An aluminium piston with a rack on one side slides 16.5 mm in a honed, hard-anodised 63 mm bore, and must not rub metal on metal. Its head is 62.6 mm in diameter and has a groove for a guide ring, 3 mm wide with a floor of 59.7 mm diameter; an O-ring in another groove does the sealing. The rack's pull tilts the piston and presses the head sideways on the bore with up to 0.8 kN when the drive is jammed. Design that guide ring. It has to go over the head without tools that could scratch it, last 100,000 double strokes and work from -10 to 70 °C. There are two pistons to a unit, so 20,000 a year.

Acetal slides well on anodised aluminium with little grease and can be injection moulded, so I use it for a plain rectangular ring.

It is 62.85 mm outside, 0.075 mm a side under the bore, and 59.74 mm inside, close on the groove's floor. That leaves it about 0.1 mm proud of the head all round, so it touches first. At 2.7 mm wide it has 0.3 mm of end play in the groove. The worst side load gives 800 / (2.7 x 62.85) = 4.7 MPa, low for acetal.

One cut of 1.2 mm lets the ring be sprung open by hand over the head. The cut also takes up heat: from 20 to 70 °C acetal grows about 0.85 mm more than aluminium round this circumference, so the ends still don't meet and jam it in the bore. Air can pass the cut, which does no harm because the O-ring seals.

CAD program (OpenSCAD, mm):

```openscad
// Piston band.

$fn = 360;

BORE = 63;  // honed
PLAY = 0.15;
// piston band groove
floor = 59.7;  // floor diameter
width = 3;
BAND_SPLIT = 1.2;
BAND_END_PLAY = 0.3;
eps = 0.01;

module ring(inside, outside, height) {
    linear_extrude(height)
        difference() {
            circle(d = outside);
            circle(d = inside);
        }
}

module split() {
    translate([0, BORE / 2, width / 2])
        cube([BAND_SPLIT, BORE / 2, width + 2 * eps], center = true);
}

difference() {
    ring(floor + 0.04, BORE - PLAY, width - BAND_END_PLAY);
    split();
}
```
